Wanted: the pivot pin for a rocking emergency stop button on a garden robot, 30,000 a year.

All positions are along the pin, from the button's middle. The button's side walls reach from 34.5 to 37.1 mm on each side. Two fixed ears stand inside them, from 30 to 33.6 mm. All four holes are 4.2 mm. The button rocks about 4 degrees and may be struck with 100 N directly over the pin. The pin goes in from one side, after button and spring are in place, and must not work its way out. Service staff have to be able to remove it. Neither end may reach further than 42 mm, where hands pass.

Rain, hose water and fertiliser get at it, and nobody will oil it.

A 100 N blow puts 50 N on each side, about 4 mm from wall to ear. In a 4 mm pin that is 50 x 4 / 6.3 = 32 MPa, so the pin can be plain stainless steel 304 without hardening. It won't rust fast in its holes either.

- With 0.2 mm of play in the 4.2 mm holes it turns without oil.
- One end has a head, 6 mm across and 1.2 mm high, formed in one blow from wire.
- The other end has a rolled groove, 3.2 mm in diameter and 0.7 mm wide, for a standard E-clip. The clip goes on from the side and comes off with a screwdriver.
- From head to groove it is 74.8 mm. The button is 74.2 mm wide there, so 0.6 mm stays free and the clip doesn't rub hard.
- The far end is chamfered to find the four holes. The pin is 77 mm long under its head, so both ends stay within 40 mm of the middle.

The part in CadQuery (millimetres):

```python
"""Stop axle. The head's underside is at z = 0."""

import cadquery as cq

STOP_AXLE_D, STOP_GRIP, STOP_GROOVE, STOP_GROOVE_W = 4, 74.8, 3.2, 0.7  # for a clip DIN 6799
STOP_AXLE = [
    (0, -STOP_GRIP - 2.2),
    (STOP_AXLE_D / 2 - 0.4, -STOP_GRIP - 2.2),
    (STOP_AXLE_D / 2, -STOP_GRIP - 1.8),
    (STOP_AXLE_D / 2, 0),
    (3, 0),
    (3, 1.2),
    (0, 1.2),
]

axle = (
    cq.Workplane("XZ")
    .polyline(STOP_AXLE)
    .close()
    .revolve(360, (0, 0, 0), (0, 1, 0))
    .faces(">Z")
    .edges()
    .fillet(0.4)
)

groove = (
    cq.Workplane("XY", origin=(0, 0, -STOP_GRIP - STOP_GROOVE_W))
    .circle(STOP_AXLE_D)
    .circle(STOP_GROOVE / 2)
    .extrude(STOP_GROOVE_W)
)

result = axle.cut(groove)
```
